Navigation lamps sit at the tips of a drone's four arms, and each needs a clear cover that can be seen from ahead and from the sides.

Datum: the centre of the arm's end face, z outward. The face is a ring, 47 mm outside with a 38 mm bore. The lamp is a disc 39 mm across and 1.6 mm thick that lies on this face, with six LEDs at 9 mm radius standing 3.4 mm high. Below the ring a narrow keel carries one M3 thread, 29 mm under the centre; the keel ends 35 mm under it.

The arm's tip is the first thing to meet a gatepost, so expect knocks, as well as sun, spray and a daily hose. Dealers will replace these. Plan for 6,000 a year.

Knocks and clear light together point to polycarbonate. The plain grade yellows and turns brittle in the sun, and the solvents in some crop sprays craze it, so the lens needs a UV-stabilised grade and a silicone hard coat on the outside, as car headlamps have. I mould it in a polished tool as a hollow cup, 44 mm across and 26 mm long, so that light leaves through the sides as well as the end.

The wall is 2.2 mm, which leaves 0.3 mm round the 39 mm lamp. The rim lands on the solid ring outside the bore, where it can be bedded in sealant. The side tapers by about 3°, and the end slopes in at its edge, so the cup leaves the mould easily and has no sharp corner to catch. Three shallow rings and twelve low ribs on the end spread the LEDs' light.

A tab 14 mm wide and 3 mm thick reaches down over the keel and takes the single screw, so a dealer changes a lens with one key and a knife for the sealant. The mould's gate is on this tab, out of the light.

The part in build123d (millimetres):

```python
"""Lamp lens. Its rim is z = 0; the tab toward -y takes the screw."""

import math
from build123d import *

def slope(degrees):
    return math.tan(math.radians(degrees))


RIB_T = 2.6
LENS_SCREW_Z = -29
LENS_D, LENS_LENGTH, LENS_T = 44, 26, 2.2
UP = (0, 0, 1)


def sides_of(outline):
    return [(Vector(b[:2]) - Vector(a[:2])).normalized() for a, b in zip(outline, [*outline[1:], outline[0]])]


def inset(outline, inward):
    """A counter-clockwise outline of (x, y, radius) corners with its edges moved inward (one size, or one for each edge)."""
    inward = inward if isinstance(inward, list) else [inward] * len(outline)
    ways, corners = sides_of(outline), []
    for k, (x, y, radius) in enumerate(outline):
        bend = ways[k - 1].cross(ways[k]).Z
        tip = Vector(x, y) + (ways[k] * inward[k - 1] - ways[k - 1] * inward[k]) / bend
        corners.append((tip.X, tip.Y, radius and max(radius - math.copysign(1, bend) * min(inward[k - 1], inward[k]), 0.6)))
    return corners


def plan(outline, z=0.0, inward=0.0):
    """The face of such an outline at height z."""
    ways, turns = sides_of(outline), []
    for k, (x, y, radius) in enumerate(inset(outline, inward)):
        a, b, tip = ways[k - 1], ways[k], Vector(x, y, z)
        half = math.radians(a.get_angle(b)) / 2
        reach = radius * math.tan(half)
        turns.append((tip - a * reach, tip + (b - a).normalized() * radius * (1 / math.cos(half) - 1), tip + b * reach) if radius else (tip,))
    edges = []
    for here, after in zip(turns, [*turns[1:], turns[0]]):
        edges += [Edge.make_three_point_arc(*here)] if len(here) > 1 else []
        edges.append(Edge.make_line(here[-1], after[0]))
    return Face(Wire(edges))


def drafted(outline, z0, z1, true_at, draft, inward=0.0):
    """A prism from z0 to z1 that has the outline at height true_at and widens upward by the draft (one angle, or one for each edge)."""
    each = lambda v: v if isinstance(v, list) else [v] * len(outline)
    faces = [plan(outline, z, [d - (z - true_at) * slope(a) for d, a in zip(each(inward), each(draft))]) for z in (z0, z1)]
    return Solid.make_loft([f.outer_wire() for f in faces], ruled=True)


def oblong(x0, x1, y0, y1, radius=0):
    return [(x0, y0, radius), (x1, y0, radius), (x1, y1, radius), (x0, y1, radius)]


def peg(at, along, d, length, draft=0.0):
    """A round boss, pin or hole that has the diameter d where it starts and narrows by the draft."""
    place = Plane(at, z_dir=along)
    return Solid.make_cone(d / 2, d / 2 - length * slope(draft), length, place) if draft else Solid.make_cylinder(d / 2, length, place)


def rib(a, b, z0, z1, thick=RIB_T, draft=0.6):
    """A rib from a to b in the plan, which rises (or hangs) from z0 to z1."""
    way = Vector(b) - Vector(a)
    outline = oblong(0, way.length, -thick / 2, thick / 2)
    body = drafted(outline, min(z0, z1), max(z0, z1), z0, math.copysign(draft, z0 - z1))
    return body.moved(Location(a, (0, 0, math.degrees(math.atan2(way.Y, way.X)))))


def turned(profile):
    """The solid that an (r, z) profile sweeps about z."""
    with BuildPart() as piece:
        with BuildSketch(Plane.XZ):
            Polygon(*profile, align=None)
        revolve(axis=Axis.Z)
    return piece.part


def drill(holes):
    """Cuts holes (mouth, way, diameter, depth[, "tap" or "ream"]) through the piece in hand."""
    add([peg(at, along, d, depth) for at, along, d, depth, *_ in holes], mode=Mode.SUBTRACT)


def lens_profile(inward):
    r, top = LENS_D / 2 - inward, LENS_LENGTH - 0.6 - inward
    return [(0, 0), (r, 0), (r - 1, top - 6 + 0.6 * inward), (r - 6 + 0.6 * inward, top), (0, top)]


r, top = LENS_D / 2, LENS_LENGTH - 0.6
with BuildPart() as lens:
    add(turned(lens_profile(0)))
    add([turned([(4 * k - 3.6, top - 0.1), (4 * k, top - 0.1), (4 * k - 3.4, LENS_LENGTH)]) for k in (1, 2, 3)])  # prisms
    with PolarLocations(0, 12):
        add(rib((5, 0), (r - 6.5, 0), top - 0.1, LENS_LENGTH - 0.1, 1.2, 25))
    add(turned(lens_profile(LENS_T)), mode=Mode.SUBTRACT)
    add(drafted(oblong(-7, 7, LENS_SCREW_Z - 6, -r + 1.5, 1.5), 0, 3, 0, -0.5))
    drill([((0, LENS_SCREW_Z, 0), UP, 3.4, 3)])

result = lens.part
```
